Fill the opening round the sensor turret in a robot's white hood, flush with the surface about it. Seen from above, the opening is 220 mm wide and runs 124 mm forward from the datum, the line where it widens to 303 mm for a lid's hinge and runs out through the hood's rear; its front corners have a 25 mm radius. The hood curves with 1,100 mm lengthwise, its crest 322 mm behind the datum, and 2,200 mm across. A ledge under the edges reaches 10 mm inward at the sides and 9 mm at the front, 3.15 mm below the outer surface. On the centreline stands a metal post frame, 68 mm wide, whose front is 89 mm ahead of the datum. Hood and cover are joined first and then slid over this frame from the front. The turret's foot, 124 mm wide in front and 160 mm at the rear, later covers the middle from 9 to 116 mm ahead; the turret itself, about 123 mm wide, runs on to 14 mm behind the datum. Sun and rain act on it. Yearly number: 200.

The frame has to pass as the hood slides on, so the cover becomes a U that is open to the rear. Its bay is 88 mm wide and 95 mm deep: 10 mm of room beside the frame and 6 mm in front of it. The turret's foot hides all but the last 9 mm of the bay's edges, and the turret's own walls enclose those.

ASA stands up to sun and can be formed over a simple male tool, which fits 200 a year. The tool carries both curves of the hood, and a router then cuts the outline and the bay.

With 3 mm of thickness on a ledge 3.15 mm deep, 0.15 mm is left for adhesive and the surfaces lie level. The outline is 0.2 mm smaller than the opening at the front and sides, for a fine, even seam. Across the front a strip of 28.8 mm joins the two legs, and the ledge supports about 9 mm of it.

The model, in build123d:

```python
"""Hood cover. The flush panel round the turret. The brief's datum lies at y = -192; ahead is -y, and z is up."""

from functools import cache
from build123d import *

WALL = 3
FIT_GAP = 0.2
CROWN_R = 2200
HOOD = (1100, 130, 621)  # radius lengthwise, y and z of the apex
HOOD_COVER = (110, -316, 25)  # half width, front, corner radius
HINGE_Y = -165
PERCH_X = 34
PERCH_Y = (-281, -187)


def athwart(y):
    """The plane y = const, with x to the right and z up; its normal points ahead."""
    return Plane.XZ.offset(-y)


def outline(points, radius=0, plane=Plane.XY):
    """A closed polygon; a point's third number is its own corner radius."""
    turn = sum(a[0] * b[1] - a[1] * b[0] for a, b in zip(points, [*points[1:], points[0]]))
    with BuildSketch(plane) as sketch:
        Polygon(*[p[:2] for p in points[::1 if turn > 0 else -1]], align=None)
        for p in points:
            if r := (p[2] if len(p) > 2 else radius):
                fillet(sketch.vertices().sort_by_distance((*p[:2], 0))[0], r)
    return sketch.sketch


def mirrored(half):
    """A half outline, completed about x = 0."""
    return [*half, *[(-p[0], *p[1:]) for p in half[::-1] if p[0]]]


@cache
def crown(roof, inset=0):
    """All that lies under a roof that is curved both ways."""
    along, apex_y, apex_z = roof
    axis = Axis((0, apex_y, apex_z - along), (1, 0, 0))
    with BuildSketch(athwart(apex_y)) as section:
        with Locations((0, apex_z - CROWN_R)):
            Circle(CROWN_R - inset)
        with Locations((0, apex_z + 10)):
            Rectangle(700, 700, align=(Align.CENTER, Align.MAX), mode=Mode.INTERSECT)
    with BuildPart() as part:
        revolve(section.sketch.rotate(axis, -50), axis, 100)
    return part.part


HOOD_EDGE = HINGE_Y - 27


def hood_cover_outline(plane=Plane.XY):
    (half_width, front, radius), bay = HOOD_COVER, PERCH_X + 10  # the bay for the post frame (PERCH) lies under the turret
    half = [(half_width - FIT_GAP, front + FIT_GAP, radius - FIT_GAP), (half_width - FIT_GAP, HOOD_EDGE), (bay, HOOD_EDGE), (bay, PERCH_Y[0] - 6, 12)]
    return outline(mirrored(half), plane=plane)


with BuildPart() as part:
    extrude(hood_cover_outline(Plane.XY.offset(500)), amount=120)
    add(crown(HOOD), mode=Mode.INTERSECT)
    add(crown(HOOD, WALL), mode=Mode.SUBTRACT)

result = part.part
```
